This part carries a prosthetic forearm and locks its elbow at 10 N m, over 135° of bend in at least six positions.

The elbow axis is the origin, x toward the hand, y toward the inside of the bend. A 7.95 mm axle passes through the part. It turns in a fork gap 4.2 mm wide, whose flat floor lies 34 mm from the axis. Plastic bushes, 16 mm square, grip it round the axle.

The lock pin slides parallel to the axle, 24 mm from it, on the -x side when the arm is straight. It is 5.95 mm thick to lock and 3.6 mm when open, and stays in the part all the time. The fork's floor must stop the swing just past each end position.

The forearm has a socket 16.3 x 4.3 mm, centred on y = -13 and ending at x = 91. M4 screws enter at x = 66 and 84. Keep it light and proof against sweat; 60 a year.

The pin puts 10 N m / 24 mm = 417 N on the edge of a hole, so the part is 42CrMo4. It is laser-cut from plate; the holes and slot are then machined in one set-up, the wheel hardened to 50 HRC, the faces ground and the whole plated, then baked at once for a day at about 200 °C, as hydrogen from the plating can crack steel this hard. At 4 mm it has 0.1 mm on each side in the fork.

Eight holes of 6.1 mm stand 19.3° apart. A 4 mm slot joins them: the thin part of the pin passes, the thick part cannot. Beside the slot, the steel between neighbours is 3.0 mm wide at least. The locked pin bears on the two shoulders beside the slot, with about 280 N on each.

The wheel's 31 mm radius clears the fork's floor by 3 mm. Two lugs reach that floor 1.5° past the end holes, so the pin always finds its hole first.

The beam is 16 mm deep, with two tapped M4 holes. Round windows save mass; at the 7 mm ones in the beam, 10 N m makes 64 MPa.

CAD program (build123d, mm):

```python
"""Locking sector."""

from build123d import *

ELBOW_SWING = 135
LOCK_HOLES = 8
LOCK_STEP = ELBOW_SWING / (LOCK_HOLES - 1)
M4 = 4
FORK_FLOOR = 34
SECTOR_T = 4
SECTOR_R = 31
BEAM_FRONT, BEAM_BACK, BEAM_END, BEAM_SCREWS = -5, -21, 91, (66, 84)  # the beam lies toward the outside of the bend, to clear the upper arm when the elbow is bent
BEAM_MIDDLE = (BEAM_FRONT + BEAM_BACK) / 2
STOP_FACE, STOP_ROOT = [(-FORK_FLOOR, 9), (-FORK_FLOOR, 15)], [(-20, 21), (-26, 0)]  # a lug, as it meets the floor of the fork
STOP_OVER = 1.5  # degrees past each end hole, so that the pin finds its hole before the lug meets
SECTOR_WINDOWS = [(-12.5, -9, 12), (3.5, -13.5, 9), (19, -7, 11), (-12, 8.5, 8), (0, 14.5, 8), (12, 8.5, 8), *[(x, BEAM_MIDDLE, 7) for x in (34, 45, 56, 75)]]
ELBOW_PIN_D = 8
LOCK_R = 24
LOCK_HOLE_D = 6.1
LOCK_SLOT = 4
LOCK_SPOTS = [Vector(-LOCK_R, 0).rotate(Axis.Z, -k * LOCK_STEP) for k in range(LOCK_HOLES)]


def sector_outline():
    lug = [*(Vector(p).rotate(Axis.Z, -STOP_OVER) for p in STOP_FACE), *(Vector(p) for p in STOP_ROOT)]
    with BuildSketch() as outline:
        Circle(SECTOR_R)
        with Locations((0, BEAM_BACK)):
            Rectangle(BEAM_END, BEAM_FRONT - BEAM_BACK, align=Align.MIN)
            Rectangle(4 * SECTOR_R, SECTOR_R, align=(Align.CENTER, Align.MAX), mode=Mode.SUBTRACT)
        Polygon(*[(p.X, -p.Y) for p in lug], align=None)  # stop of the straight arm
        Polygon(*lug[::-1], rotation=-ELBOW_SWING, align=None)  # stop of the bent arm
        fillet(outline.vertices().group_by(Axis.X)[-1], 2)
        for x, y, d in SECTOR_WINDOWS:
            with Locations((x, y)):
                Circle(d / 2, mode=Mode.SUBTRACT)
    return outline.sketch


with BuildPart() as sector:
    extrude(sector_outline(), SECTOR_T / 2, both=True)
    with BuildSketch():  # the lock pin's neck runs in the slot, its land only fits the holes
        SlotArc(Edge.make_three_point_arc(LOCK_SPOTS[0], LOCK_SPOTS[1], LOCK_SPOTS[-1]), LOCK_SLOT)
        with Locations(*LOCK_SPOTS):
            Circle(LOCK_HOLE_D / 2)
    extrude(amount=SECTOR_T, both=True, mode=Mode.SUBTRACT)
    Hole(ELBOW_PIN_D / 2)
    with Locations(*[(x, BEAM_MIDDLE) for x in BEAM_SCREWS]):
        Hole(M4 / 2)

result = sector.part
```
